Near each end of a 3 m beam a limit switch stops the carriage. It needs a seat that sets its height.

The seat lies on a flat strip of the beam between two rail bases, which leave 40 mm between them. A slot runs along the strip's middle, and the switch's two M5 screws go through the seat into nuts there. Datum is the screw nearer the beam's middle; the other is 26 mm outward, and the beam ends 60 mm outward. The switch's body and roller head reach from 39 mm inward to 42 mm outward.

The roller's top is 33 mm above the switch's base at rest. The carriage's cam passes 32 mm above the strip and should press the roller 4 mm. Site crews must find the switch at a glance. Rain and overspray; 40 a year.

Thickness comes first: with the roller 33 mm above its base and the cam 32 mm above the strip, a 3 mm plate makes the cam press 33 + 3 - 32 = 4 mm, as asked.

The plate is 39 mm wide, so it drops between the rail bases with 1 mm to spare and bridges the slot. Its 78 mm length runs from 41 mm inward of the first screw to 37 mm outward, which supports the roller head fully and leaves only the last 5 mm of the body overhanging.

Two 5.5 mm holes let the M5 screws pass. There is nothing to fold or tap, so it is a laser-cut blank with 2 mm corners, tumbled to take off the burr. Aluminium 5052 stands the wet, and a red powder coat makes the switch easy to find.

CAD program (build123d, mm):

```python
"""Switch plate. The origin is the middle of its underside, 2 mm inward of the datum screw; x runs outward, toward the beam's end, and z away from the strip. SWITCH_PLATE_X and SWITCH_SCREWS are distances from the beam's middle."""

from build123d import *

SWITCH_PLATE = (78, 39, 3)
SWITCH_PLATE_X = 1438
SWITCH_SCREWS = (1440, 1466)
CLEAR = {3: 3.4, 4: 4.5, 5: 5.5, 6: 6.6, 8: 9, 10: 11, 12: 13.5}

with BuildPart() as plate:
    with BuildSketch():
        RectangleRounded(*SWITCH_PLATE[:2], 2)
        with Locations(*[(x - SWITCH_PLATE_X, 0) for x in SWITCH_SCREWS]):
            Circle(CLEAR[5] / 2, mode=Mode.SUBTRACT)
    extrude(amount=SWITCH_PLATE[2])

result = plate.part
```
